- Job: hold the top end of a fixed gear pin in the nylon cover of a servo, and limit how far the gear on that pin can rise.
- Datum: the face toward the gear, z upward into the cover.
- Pin: hardened steel, 1.5 mm, reaching z 1.8. It does not turn. It has to find its way in unseen when the cover is put on.
- Gear: steel, with a plain end ring 3.1 mm across, 0.1 mm below the datum. It turns at up to 960 rpm and may rub.
- Cover: a hole of 3.96 mm up to z 2.15, opened to 5.1 mm below z 0.3, in a boss 6.2 mm across. The hole's mouth is bevelled, from 4.4 mm at z 0.3 to 3.96 mm at z 0.52.
- Sideways load at stall: no more than 130 N.
- Grease is present. 100,000 a year.

A 1.5 mm pin straight in nylon would press on it with 130/(1.5 × 1.6), about 54 MPa. A sleeve 4 mm across bears from the end of the hole's bevel to its own chamfer, z 0.52 to 1.9, and brings that down to 130/(4 × 1.38), about 24 MPa if smooth. The grooves of its knurl carry nothing: in a hole 0.05 mm too wide they leave the crests 0.29 mm of each 0.5 mm, which makes it 24 × 0.5/0.29, about 41 MPa, still less than under the bare pin. Phosphor bronze also bears the rubbing of the steel gear, and the piece turns complete from bar.

The body is 4 mm in the 3.96 mm hole. Smooth, it may drop out when the cover is turned over: a moulded hole can come out 0.05 mm too wide, which leaves a smooth body 0.01 mm loose. So the body has a fine straight knurl, 25 grooves 0.14 mm deep, whose rolling raises it to 4.08 mm. That still grips such a hole by 0.07 mm. The knurl stops 0.2 mm short of the collar, which leaves room for the knurling wheel and costs no grip, as the hole's bevel lies there. A collar, 5 mm across and 0.3 mm thick, seats in the recess. It fixes the depth, and with it the gear's 0.1 mm of end play, and its face takes the thrust.

The bore is 1.51 mm. The pin slides in with 0.01 mm of play, since it is already held at its other end. A 90° countersink, 0.2 mm deep, catches the pin's tip as the cover comes down. The far end has a 0.2 mm chamfer to start it in the hole.

The part in build123d (millimetres):

```python
"""End bush. It stands on its far end: the face toward the gear, the brief's datum, is at z = 2.1 here, and z runs toward the gear."""

from build123d import *

EDGE_R = 0.2
SLIP = 0.01
END_PIN_D = 1.5
BUSH_D = 4
BUSH_L = 2.1
KNURL_D = 4.08  # over the crests, which rolling raises from the 4 mm body
KNURL_L = 1.6  # from the far end; it stops short of the collar
KNURL_TEETH = 25  # a pitch of 0.5
KNURL_CUT = 0.2  # side of a square on its corner, which cuts a 90 degree groove 0.14 deep
COLLAR_D = 5
COLLAR_T = 0.3
UP = (Align.CENTER, Align.CENTER, Align.MIN)
DOWN = (Align.CENTER, Align.CENTER, Align.MAX)
END_BUSH_BORE = END_PIN_D + SLIP
bore = END_BUSH_BORE

with BuildPart() as bush:
    Cylinder(KNURL_D / 2, KNURL_L, align=UP)
    chamfer(bush.edges().group_by(Axis.Z)[0], EDGE_R)
    with BuildSketch(), PolarLocations(KNURL_D / 2, KNURL_TEETH, 180):
        Rectangle(KNURL_CUT, KNURL_CUT, rotation=45)
    extrude(amount=KNURL_L, mode=Mode.SUBTRACT)
    with Locations((0, 0, BUSH_L)):
        Cylinder(BUSH_D / 2, BUSH_L - KNURL_L, align=DOWN)
        Cylinder(COLLAR_D / 2, COLLAR_T, align=DOWN)
        CounterSinkHole(bore / 2, bore / 2 + EDGE_R, counter_sink_angle=90)

result = bush.part
```
